A drop tester's lift is stopped at each end of its travel by a roller-lever switch on the back of its column. This part rides on the lift, beside the column, and trips both. The datum is the rear face of the lift's crossbeam, at mid-height, on the centreline of the frame that carries the part. That frame's flat rear face is at y = 260 mm, with M5 threads at x ±14, z -8. The column's side is at x -94, its back at y 315, and the switch bodies reach y 346. The rollers, 8 mm wide, run from y 352 to 360, centred at x -72 and -107. They should be met about 45 mm below the datum, adjustable by some millimetres. A coiled cable also hangs at x -107, y 395, and needs an M12 gland. Forces are a few newtons; 60 are built a year.

The part must go back past the column's side and then turn in behind it. I cut an angled blank from 5 mm S235 and bend it once, on a 5 mm inside radius. The upright leg is screwed to the frame. The level leg, 56 mm wide, runs back to y = 412 and passes the column with 66 mm to spare.

From y = 352 a finger reaches inward to x = -122. It covers the full width of both rollers and stays 6 mm behind the switch bodies. Its top face trips the upper switch and its underside the lower one.

The two screw holes are upright slots, 15 x 5.5 mm, which let the striker move almost 5 mm up or down to set the trip points. The cable's gland screws into a 12 mm threaded hole in the same finger, 35 mm behind the rollers. The finger's corners are rounded to 5 mm.

The part in CadQuery (millimetres):

```python
"""Striker. Reaches behind the column, trips both limit switches and holds a coiled lead. Its height is set in its slots."""

import cadquery as cq

LATCH_X = 214
COVER_T = 2
COVER_D = 262
FRAME_Y = COVER_D - COVER_T
STRIKER_T, STRIKER_W, STRIKER_Z, STRIKER_UP, STRIKER_TIP, STRIKER_Y, STRIKER_SLOT = 5, 56, -45, 10, 122, (352, 412), 15
STRIKER_BOLTS = [(s * 14, -8) for s in (-1, 1)]
LEAD_X, LEAD_Y = 107, 395  # the coiled lead's place: LEAD_X, like LATCH_X, is from the column's middle, LEAD_Y from the datum
STRIKER_PATH = [(FRAME_Y + STRIKER_T / 2, STRIKER_UP), (FRAME_Y + STRIKER_T / 2, STRIKER_Z), (STRIKER_Y[1], STRIKER_Z)]
CLEAR = {4: 4.5, 5: 5.5, 6: 6.6, 8: 9, 10: 11, 12: 13.5, 16: 17.5}


def folded(path, thickness, radius, width):
    """Sheet bent along its middle line."""
    start, corner, end = path
    bend = radius + thickness / 2
    line = (
        cq.Workplane("YZ")
        .moveTo(*start)
        .lineTo(corner[0], corner[1] + bend)
        .tangentArcPoint((corner[0] + bend, corner[1]), relative=False)
        .lineTo(*end)
    )
    return (
        cq.Workplane("XY", origin=(0, *start))
        .rect(width, thickness)
        .sweep(line, transition="transformed")
    )


side = 1

arm = (
    cq.Workplane("XY", origin=(-side * STRIKER_TIP / 2, sum(STRIKER_Y) / 2, STRIKER_Z))
    .box(STRIKER_TIP, STRIKER_Y[1] - STRIKER_Y[0], STRIKER_T)
)

slots = (
    cq.Workplane("XZ", origin=(0, FRAME_Y, 0))
    .pushPoints(STRIKER_BOLTS)
    .slot2D(STRIKER_SLOT, CLEAR[5], 90)
    .extrude(-STRIKER_T)
)

lead_hole = (
    cq.Workplane("XY", origin=(side * (LEAD_X - LATCH_X), LEAD_Y, STRIKER_Z + STRIKER_T / 2))
    .circle(12 / 2)
    .extrude(-STRIKER_T)
)

result = (
    folded(STRIKER_PATH, STRIKER_T, STRIKER_T, STRIKER_W)
    .union(arm)
    .edges("|Z")
    .filter(lambda e: e.Center().y > STRIKER_Y[0] - 1)
    .fillet(5)
    .cut(slots)
    .cut(lead_hole)
)
```
